An 8 mm floating cable comes down to the front corner of a pool robot, turns level and goes through a wall into its tub. It swings about all day, so it needs a guide that bends with it and spares it a sharp kink. A clamp further in takes the pull.

Datum: the cable's upright axis, heights from the pool floor. The wall's middle lies 18 mm behind the axis, measured square to the wall. The wall is turned 25° from straight across the robot, so that the way through it points back and toward the robot's middle. It is 2.2 thick at its top edge, z 149, and 3.3 at z 96. A slot in it is open at the top, 12.6 wide near its round foot at z 96 and 13.8 at the top. The cable passes at z 104. The shell is fitted last, and its lower edge comes down to z 134 just in front of the wall. Round the axis the shell has a hollow of 13 mm radius, leaning back above z 152 and ending at z 200. We build 30,000 a year, for chlorine and sun.

The part has to flex above and hold fast below, so I mould it in one piece from TPU: an upright sleeve with a grommet on its side.

The sleeve is 22 across and 88 tall, which leaves about 2 mm to the shell's hollow. Three pairs of notches, each 4.4 high, are cut from front and back until they meet the 8.2 mm bore. Only two side strips remain there, so the sleeve bends to front and back like a chain of hinges. Sideways those same strips alone would hold it stiff, though the cable swings that way too and would then kink at the sleeve's top. So two more pairs of these notches are cut from the sides, at z 142 and z 157. That leaves at least 2.6 mm of sleeve between one notch and the next. The side notches run right through from front to back, so the mould's halves can form them without slides.

Below, the way out through the neck is a slot 8.2 wide and 29 high. The cable can turn through it in a curve of about 24 mm radius, from upright at z 128 to level at z 104. That is only three times its diameter, so the cable must be one whose maker allows such a bend where it lies still.

The neck slides down into the wall's slot. A 20 mm flange behind the wall and the wider neck in front form a groove, 0.15 tight on each face. A pad on the neck reaches up to z 134, where the shell's edge keeps the boot from climbing out.

CAD program (CadQuery, mm):

```python
"""Cable boot."""

import math
import cadquery as cq

DRAFT = 0.6  # degrees, on deep walls and bosses
SLOPE = math.tan(math.radians(DRAFT))
AXLE_Z = 70
MODULE = 1.5
RING_TEETH = 70
PINION_TEETH = 18
MESH_R = MODULE * (RING_TEETH - PINION_TEETH) / 2
BRUSH_ANGLE = 228
BRUSH_Z = AXLE_Z + MESH_R * math.sin(math.radians(BRUSH_ANGLE))
TUB_TOP = 149
HOOD_R = 43.3
CABLE_D = 8
BOOT_Z = (90, 118, 178)
BOOT_R = (11, 9.8)
BOOT_NOTCHES, BOOT_SIDE_NOTCHES = (134, 150, 164), (142, 157)  # cut from front and back, and from the sides
BOOT_TURN, BOOT_WALL_R, BOOT_NECK_Z, SCOOP_Z = 25, 18, (96, 131.5), 134  # the neck behind the boot
CABLE_Z = 104


def ahead(y):
    """The front-view plane at y: its coordinates are x and z, and it extrudes toward the front."""
    return cq.Workplane("XZ", origin=(0, y, 0))


def outline(points):
    """A polygon; a point with a third number is rounded to that radius."""
    corners = [p[:2] for p in points]
    shape = cq.Sketch().polygon(corners + corners[:1])
    for x, y, r in (p for p in points if len(p) == 3):
        shape = shape.reset().vertices(cq.selectors.NearestToPointSelector((x, y, 0))).fillet(r)
    return shape.reset()


def rib(a, b, z0, z1, thick):
    """A drafted rib along x from a to b in plan, with its root at z0 and its tip, of that thickness, at z1."""
    long, grow = b[0] - a[0], 2 * (z1 - z0) * SLOPE
    return (
        cq.Workplane("XY", origin=((a[0] + b[0]) / 2, a[1], z0))
        .rect(long + grow, thick + grow)
        .workplane(offset=z1 - z0)
        .rect(long, thick)
        .loft(ruled=True)
    )


def boot_bore():
    """The cable's way through the boot: down its middle, then out through its neck, which points along +y."""
    r, top = CABLE_D / 2 + 0.1, BOOT_NECK_Z[1] - 3.5
    slot = outline([(-r, CABLE_Z - r - 1, r - 0.1), (r, CABLE_Z - r - 1, r - 0.1), (r, top, 3), (-r, top, 3)])
    return (
        cq.Workplane("XY", origin=(0, 0, CABLE_Z + 4)).circle(r).extrude(100),
        ahead(0).placeSketch(slot).extrude(-(BOOT_WALL_R + 6)),
    )


def boot_wall(play=0):
    """The chassis's wall behind the boot, with the slot into which the neck slides; drawn about the boot."""
    low, half = BOOT_NECK_Z[0] - play, 6.3 - play
    slot = outline([(-half, low, 5), (half, low, 5), (half + 0.6, TUB_TOP + 1), (-half - 0.6, TUB_TOP + 1)])
    wall = rib((-11.8, BOOT_WALL_R), (21, BOOT_WALL_R), BRUSH_Z + HOOD_R + 1, TUB_TOP, 2.2 + 2 * play)
    return wall.cut(ahead(BOOT_WALL_R - 5).placeSketch(slot).extrude(-10))


def boot_notches(side):
    """One notch of each pair, toward the robot's front or back or toward one of its sides, which let the boot bend every way; they are turned BOOT_TURN degrees from the line of the neck, which is +y here."""
    places = [(z, BOOT_TURN) for z in BOOT_NOTCHES] + [(z, BOOT_TURN + 90) for z in BOOT_SIDE_NOTCHES]
    notch = cq.Workplane("XY").box(30, 13, 4.4).edges("|X").fillet(2)
    return [notch.translate((0, side * 9.5, z)).rotate((0, 0, 0), (0, 0, 1), turn) for z, turn in places]


(low, joint, top), (foot, head), (r, tip) = BOOT_Z, BOOT_NECK_Z, BOOT_R


def neck(half, bottom, y, long):
    shape = outline([(-half, bottom, 6), (half, bottom, 6), (half, head), (-half, head)])
    return ahead(y).placeSketch(shape).extrude(-long)


profile = outline([(0, low), (4.5, low + 1, 3), (8.4, low + 15, 20), (r, joint - 0.6), (r - 0.6, joint), (r, joint + 0.6), (tip, top, 1.2), (0, top)])
boot = cq.Workplane("XZ").placeSketch(profile).revolve(360, (0, 0, 0), (0, 1, 0))
for notch in boot_notches(1) + boot_notches(-1):
    boot = boot.cut(notch)

# a grommet with its flange
boot = boot.union(neck(7.6, foot, 2, BOOT_WALL_R - 2)).union(neck(10, foot - 3, BOOT_WALL_R, 4.5))

# the shell holds it down here
boot = boot.union(cq.Workplane("XY").box(12, 3.5, SCOOP_Z - head + 1, centered=False).translate((-6, 12.5, head - 1)))

tools = [boot_wall(-0.15), *boot_bore()]
result = cq.Workplane(obj=boot.val().cut(*(t.val() for t in tools)).clean())
```
